Between a grinding spindle and the upright plate that carries it there is a gap of 18 mm. Fill it with a part that holds the spindle firmly and puts it back in the same place after an exchange.

The datum is the centre of the spindle's bolt pattern. The spindle has four M8 threads, 15 mm deep, at ±25 mm across and ±35 mm up and down, and two 6.1 mm holes, 10 mm deep, for 6 mm dowels on the centre line at ±35 mm. The upright is an 18 mm aluminium plate. Its flat face reaches 54 mm above the datum and 108 mm below, and 73 mm to each side at mid-height; from 12 mm above the datum it narrows, to 40 mm each side at the top. You may drill it from behind.

The spindle weighs 15.4 kg, and grinding adds 250 N along its axis, which lies 55 mm from its mounting face. It vibrates. 300 a year.

A solid block gives the stiffest joint, so the pad is 80 × 102 mm of 6061-T6 flat bar, milled to 18 mm. It leaves at least 15 mm of metal from each screw's centre to the edge, and stays within the upright's face.

Four 9 mm holes let M8 screws pass from behind the upright, through the pad and into the spindle. One set of screws clamps all three parts, and the pad needs no threads.

Dowels fix the position. On the spindle's side, two 6 mm reamed holes lie on the centre line at ±35 mm. On the upright's side, two more lie at ±25 mm across, level with the datum. All are 9 mm deep. The dowels, 16 mm long, are pressed halfway into the pad and slip into 6.1 mm holes in the spindle and the upright, with up to 0.1 mm of play at each face. The screws free both faces at once, so the spindle can return 0.2 mm aside, or 0.1/35 + 0.1/25 = 0.007 rad (0.4°) askew: the dowels alone do not put it back in the same place. At every fitting, the spindle must be turned clockwise until it and the pad both bear on their dowels, and held there while the screws are tightened. In an 18 mm pad, holes from both faces would meet if they shared an axis, so the two pairs are set crosswise.

The model, in OpenSCAD:

```openscad
// Spindle pad. x runs across and y up; the datum lies at (0, -60), and the spindle sits on the face z = PAD_T.

$fn = 96;

LEAD = 0.5; // lead-in chamfer
REAM_ROOM = 0.5; // drilled past the reamer
CLEAR = 9; // M8
PAD_T = 18;
SPINDLE_SCREWS = [for (x = [-25, 25], y = [-95, -25]) [x, y]];
DOWEL_D = 6;
DOWEL_LENGTH = 16; // two at each face of the pad
SPINDLE_DOWELS = [[0, -95], [0, -25]];
PAD_DOWELS = [[-25, -60], [25, -60]];
eps = 0.01;

module oblong(u0, u1, v0, v1, radius) {
    offset(r = radius) offset(delta = -radius)
        translate([u0, v0]) square([u1 - u0, v1 - v0]);
}

// A reamed hole down from z = 0, with its lead-in and drill point.
module reamed(d, depth, tip = 140) {
    drill_r = (d - 0.2) / 2;
    drill_depth = depth + REAM_ROOM;
    rotate_extrude()
        polygon([
            [0, eps],
            [d / 2 + LEAD, eps],
            [d / 2 + LEAD, 0],
            [d / 2, -LEAD],
            [d / 2, -depth],
            [drill_r, -depth],
            [drill_r, -drill_depth],
            [0, -drill_depth - drill_r * tan(90 - tip / 2)]
        ]);
}

module dowel_seat() {
    reamed(DOWEL_D, DOWEL_LENGTH / 2 + 1);
}

difference() {
    linear_extrude(PAD_T) oblong(-40, 40, -110, -8, 2);

    for (p = SPINDLE_SCREWS)
        translate([p[0], p[1], -1]) cylinder(d = CLEAR, h = PAD_T + 2);

    for (p = SPINDLE_DOWELS)
        translate([p[0], p[1], PAD_T]) dowel_seat();

    for (p = PAD_DOWELS)
        translate([p[0], p[1], 0]) mirror([0, 0, 1]) dowel_seat();
}
```
